A skateboard's axle carrier ends in a tapered aluminium pivot that rocks in an aluminium socket. I want a liner that keeps the two metals apart and takes out the rattle.

Take the socket's mouth as datum. The socket is 17.0 mm across and straight for 11 mm, then ends in a 118 degree drill point. The pivot's tip reaches 11 mm in. The tip is 9.5 mm across with its edge rounded to 5 mm, and the pivot widens toward the mouth by 10 degrees a side. It turns up to 29 degrees each way, and tilts out when the truck is taken apart. A hard landing pushes it in with about 3 kN and sideways with 1.2 kN. Grit and water get in. 400 a year.

The liner must be tough, slippery enough to rock on, and soft enough to take up play. TPU does all three, and injection moulding suits a small closed cup, parted at its mouth and gated at the tip of its point. Fed from the thin mouth, the floor, 5.1 mm thick in the middle, would freeze last and be left with sinks or voids. The gate is trimmed flush, so that the cup still seats in the drill's point.

The outside is 17.4 mm, so the 17 mm socket squeezes it by 0.4 mm. The inside is cut 0.2 mm a side larger than the pivot, and that squeeze closes the gap. So the pivot sits without rattle, and its taper lets it enter easily. The wall is about 1.8 mm at the mouth and thickens inward as the pivot tapers.

The floor is where the pivot's tip ends, and has the same 5 mm round. Behind it the cup is solid and fills the drill's point, so the 3 kN push has backing.

The part in FreeCAD (millimetres):

```python
"""Pivot cup."""

from math import radians, tan

import FreeCAD as App
import Part
from FreeCAD import Vector

SOCKET_D, DRILL_POINT = 17, 118
PIVOT_D = 9.5
PIVOT_TAPER = 10
PIVOT_R = 5
CUP_D, CUP_DEPTH, CUP_PLAY = 17.4, 11, 0.4  # the socket squeezes the play out


def drilled_shape(d):
    """A round of the cup's depth that ends in a drill's point."""
    point = SOCKET_D / 2 / tan(radians(DRILL_POINT / 2))
    return Part.makeCylinder(d / 2, CUP_DEPTH).fuse(
        Part.makeCone(d / 2, 0, point, Vector(0, 0, CUP_DEPTH))
    )


def pivot_radius(length):
    """At that length from its tip."""
    return PIVOT_D / 2 + length * tan(radians(PIVOT_TAPER))


cavity = Part.makeCone(
    pivot_radius(CUP_DEPTH) + CUP_PLAY / 2,
    pivot_radius(0) + CUP_PLAY / 2,
    CUP_DEPTH,
)

cup = drilled_shape(CUP_D).cut(cavity)
circles = [
    e for e in cup.Edges
    if not e.Degenerated and isinstance(e.Curve, Part.Circle)
]
rim = min(circles, key=lambda e: e.Curve.Radius)  # the rim of the cavity's floor
cup = cup.makeFillet(PIVOT_R, [rim])

result = cup
Part.show(result)
```
